Down the left side of a robot's torso two 3 mm ABS covers meet edge to edge, and this piece keeps the edges level when someone leans on the seam with 100 N; the front cover stays on, while the rear one comes off for service. Heights are from the floor: the covers' outside at the seam lies about 111 mm from the torso's middle at 890 mm, 112 mm at 1,000 mm and 126 mm at 1,100 mm, and other supports already hold the seam below 800 and above 1,250 mm. The rear cover has M3 screw holes 11 mm behind the seam at 907, 1,025 and 1,143 mm, and 100 pieces are needed a year.

The seam curves in two directions, so a bent strip would touch only in places. Sintered nylon can follow the inside of both covers, 0.1 mm off them, and needs no tool for 100 a year.

I make it a strip 35 mm wide, 3 mm thick and 300 mm long, centred on the seam. One half is bonded behind the front cover, over about 17 x 300 = 5,100 mm², so 100 N means 0.02 MPa in the glue on average. A push on the rear cover can bear on the strip's far edge, though, 26 mm from the middle of the glue, and pries at it: beside the seam the pull is then 0.02 x (1 + 6 x 26 / 17) = 0.2 MPa, or 0.6 MPa if a hand loads only 100 mm of the length. A structural glue on roughened nylon and ABS holds several times that. The rear cover slides over the other half and is held flush by it.

Three millimetres is too thin for a thread that is opened at every service. At each of the three screw holes a 9 mm boss therefore stands on the inner side and takes a 6 mm long brass M3 insert, with 2.5 mm of nylon round its 4 mm hole. The rest stays thin and saves powder.

The model, in CadQuery:

```python
"""Torso seam left."""

import math
import cadquery as cq

FORMED_WALL = 3  # vacuum-formed ABS covers
DRAFT = 3  # formed covers lean in from their seams
SEAM = 0.25  # each formed cover ends this far from its seam
SEAM_W, SEAM_T = 35, 3  # strips behind the side seams
TORSO_SEAM = ((875, 1175), (907, 1025, 1143))
COVER_SCREW_Y = 11


def evenly(rows):
    """Rows (z, half width, half depth, fullness across, fullness in depth) of a body that is centred both ways."""
    return tuple((z, -w, w, -d, d, nx, ny) for z, w, d, nx, ny in rows)


TORSO = evenly([(760, 93, 84, 2.2, 2.2), (780, 97, 85, 2.2, 2.2), (815, 104, 88, 2.2, 2.2), (890, 111, 90, 2.3, 2.3), (945, 111, 85, 2.4, 2.4), (1000, 112, 77, 2.6, 2.6), (1100, 126, 77, 2.8, 2.8), (1200, 147, 77, 3, 3), (1272, 158, 77, 3, 3), (1292, 160, 77, 3, 3)])


def tan(degrees):
    return math.tan(math.radians(degrees))


def peg(d, start, way, length):
    return cq.Solid.makeCylinder(d / 2, length, start, way)


def eased(rows, count):
    """Rows at even steps, on curves that pass through the given ones and never overshoot them."""
    steps = [math.hypot(b[0] - a[0], max(abs(v - u) for u, v in zip(a[1:5], b[1:5]))) for a, b in zip(rows, rows[1:])]
    rates = [[(v - u) / h for u, v in zip(a, b)] for a, b, h in zip(rows, rows[1:], steps)]
    slopes = [rates[0], *([2 * p * q / (p + q) if p * q > 0 else 0 for p, q in zip(a, b)] for a, b in zip(rates, rates[1:])), rates[-1]]
    out = []
    for i in range(count):
        s, k = i * sum(steps) / (count - 1), 0
        while k < len(steps) - 1 and s > steps[k]:
            s, k = s - steps[k], k + 1
        t, h = s / steps[k], steps[k]
        out.append([(1 + 2 * t) * (1 - t) ** 2 * a + t * (1 - t) ** 2 * h * p + t * t * (3 - 2 * t) * b + t * t * (t - 1) * h * q for a, b, p, q in zip(rows[k], rows[k + 1], slopes[k], slopes[k + 1])])
    return out


def section(z, x0, x1, y0, y1, nx, ny, *, count, draft):
    """Points round one section, anticlockwise from its +x side; count to each quarter."""
    a, b = (x1 - x0) / 2, (y1 - y0) / 2
    fine = [(math.cos(t) ** (2 / nx) if k < 400 else 0, math.sin(t) ** (2 / ny)) for k in range(401) for t in [k * math.pi / 800]]
    run = [0]
    for p, q in zip(fine, fine[1:]):
        run.append(run[-1] + math.dist(p, q))
    spots = [(sum(r <= s for r in run) - 1, s) for k in range(1, count) for s in [run[-1] * k / count]]
    quarter = [fine[0], *([u + (v - u) * (s - run[i]) / (run[i + 1] - run[i]) for u, v in zip(fine[i], fine[i + 1])] for i, s in spots), fine[-1]]
    half = quarter + [(-u, v) for u, v in quarter[-2::-1]]
    return [cq.Vector(x0 + a + (a - tan(draft) * b * abs(v)) * u, y0 + b + b * v, z) for u, v in half + [(-u, -v) for u, v in half[1:-1]]]


def skin(rows, wall=0, draft=0, rings=12, count=6, seam=0):
    """The front half of a smooth body through the rows, or with wall the room inside it; a room then reaches 1 beyond the seam."""
    grid = [section(*row, count=count, draft=draft) for row in eased(rows, rings)]
    if wall:
        grid = [[p - (ring[(j + 1) % len(ring)] - ring[j - 1]).cross(grid[min(i + 1, rings - 1)][j] - grid[max(i - 1, 0)][j]).normalized() * wall for j, p in enumerate(ring)] for i, ring in enumerate(grid)]
        for k in (0, -1):
            level = sum(p.z for p in grid[k]) / len(grid[k])
            grid[k] = [cq.Vector(p.x, p.y, level) for p in grid[k]]
    edge = 1 if wall else -seam
    wires = []
    for ring in grid:
        first, *between, last = [cq.Vector(p.x, -p.y, p.z) for p in ring[: 2 * count + 1]]
        first, last = (cq.Vector(p.x, edge, p.z) for p in (first, last))
        ways = [cq.Vector(-tan(draft), way, 0).normalized() * (between[0] - first).Length for way in (-1, 1)]
        curve = cq.Edge.makeSpline([first, *between, last], tangents=ways, parameters=list(range(2 * count + 1)), scale=False)
        wires.append(cq.Wire.assembleEdges([curve, cq.Edge.makeLine(last, first)]))
    return cq.Solid.makeLoft(wires)


def torso_skin(wall=0):
    return skin(TORSO, wall, DRAFT, 20, 8, SEAM)


def on_skin(body, start):
    """The point where a line from start towards -x meets a body, and the direction out of the body there."""
    line = cq.Edge.makeLine(cq.Vector(*start), cq.Vector(0, *start[1:])).intersect(body)
    point = max((v.Center() for v in line.Vertices()), key=lambda p: p.x)
    normal = body.facesIntersectedByLine(start, (-1, 0, 0))[0].normalAt(point)
    return point, normal if normal.x > 0 else -normal


def cleat_inserts(body, heights):
    """Screw places of a rear half cover, beside its seam on the +x side: where each starts, and its way in."""
    places = [on_skin(body, (400, -COVER_SCREW_Y, z)) for z in heights]
    return [(cq.Vector(p.x, -p.y, p.z), cq.Vector(-n.x, n.y, -n.z)) for p, n in places]


def backing(body):
    """The room inside a cover, a little smaller all round; both halves are like its front."""
    half = cq.Workplane(obj=body(FORMED_WALL + 0.1)).intersect(
        cq.Workplane("XY").box(300, 30, 1400, centered=False).translate((0, -30, 0))
    )
    return half.union(half.mirror("XZ"))


def seam_strip(body, span, heights):
    """It is bonded behind the left edge of a front half. The rear half slides onto it, and is screwed to its inserts"""
    room, inserts = backing(body), cleat_inserts(body(), heights)
    hollow = room.translate((-SEAM_T, 0, 0))
    for start, way in inserts:
        hollow = hollow.cut(peg(9, start, way, 10.5))
    strip = (
        cq.Workplane("XY")
        .box(290, SEAM_W, span[1] - span[0], centered=(False, True, False))
        .translate((10, 0, span[0]))
        .intersect(room)
        .cut(hollow)
    )
    for start, way in inserts:
        strip = strip.cut(peg(4, start, way, 12))
    return strip


result = seam_strip(torso_skin, *TORSO_SEAM)
```
